A bare wire winding needs a covering that fixes its turns, insulates them and passes their heat to the air. Lengths are from the middle of the ceramic core.

- Core: 32 mm outside, 140 mm long. Insulators seat on both end faces, which must stay clean.
- Winding: 0.2 mm wire at 0.45 mm pitch, 96.5 mm long, 32.4 mm outside.
- Two metal bands, 10 mm wide and 33.6 mm outside, centred at ±56.25 mm. Each has a pair of ears on one side, 4.6 mm across both, which must stay bare for the connections.
- Heat: rated 70 W, with pulses of 850 W. Wire up to 300 °C. Surface load below 1 W/cm².
- Earthed sheet lies 30.5 mm from the core's axis; leave at least 8 mm of air.
- 2,000 a year.

At 300 °C a ceramic cement suits both wire and core. It is spread on the turning core and dried, so it flows between the turns and needs no mould.

The coat is 3 mm thick on the core, which leaves 2.8 mm over the wire and 2.2 mm over the bands. At 38 mm across and 130 mm long its surface is 155 cm², so 70 W makes 0.45 W/cm². The earthed sheet stays 11.5 mm away.

It runs 3.75 mm past each band, so the rings are held from both sides, and stops 5 mm short of the core's ends to keep the seats clean.

On the ears' side a window 9 mm wide and as long as the band stays open. That leaves about 2 mm beside each ear, so cement doesn't creep onto the contact faces.

The model, in build123d:

```python
"""Resistor coat."""

from math import pi, sqrt
from build123d import *

OHMS, WIRE_D, WIRE_PITCH, RESISTIVITY = 750, 0.2, 0.45, 1.09e-3  # NiCr 80/20, ohm mm
CORE_D = 32
TURNS = round(OHMS * (pi * WIRE_D**2 / 4) / RESISTIVITY / (pi * (CORE_D + WIRE_D)))
WINDING_L = TURNS * WIRE_PITCH + WIRE_D
COAT_T, COAT_L, EAR_WINDOW, COLD_END = 3, 130, 9, 3
BAND_W = 10
BAND_T = 0.8
BAND_Y = (WINDING_L + BAND_W) / 2 + COLD_END
TAIL_L, TAIL_R = COLD_END + BAND_W - 1, 0.3
TAIL_OUT = sqrt((CORE_D + 2 * BAND_T + WIRE_D)**2 - (CORE_D + WIRE_D)**2) / 2


def tube(outside, bore, length):
    with BuildPart() as part:
        Cylinder(outside / 2, length)
        Hole(bore / 2)
    return part.part


def make_resistor_winding():  # one layer of spaced turns of round wire, drawn as a sleeve
    with BuildPart() as winding:
        add(tube(CORE_D + 2 * WIRE_D, CORE_D, WINDING_L))
        for s in (-1, 1):  # each end of the wire leaves along the tangent and laps onto its band
            last_turn = s * TURNS * WIRE_PITCH / 2
            with BuildSketch(Plane.YZ.offset(CORE_D / 2)):
                with BuildLine():
                    FilletPolyline((0, last_turn), (s * TAIL_OUT, last_turn), (s * TAIL_OUT, last_turn + s * TAIL_L), radius=TAIL_R)
                trace(line_width=WIRE_D)
            extrude(amount=WIRE_D, dir=(1, 0, 0))
    return winding.part


with BuildPart() as coat:
    Cylinder(CORE_D / 2 + COAT_T, COAT_L)
    Hole(CORE_D / 2)
    add(make_resistor_winding(), mode=Mode.SUBTRACT)
    with Locations((0, 0, -BAND_Y), (0, 0, BAND_Y)):
        Cylinder(CORE_D / 2 + BAND_T, BAND_W, mode=Mode.SUBTRACT)
        Box(CORE_D, EAR_WINDOW, BAND_W, align=(Align.MAX, Align.CENTER, Align.CENTER), mode=Mode.SUBTRACT)

result = coat.part
```
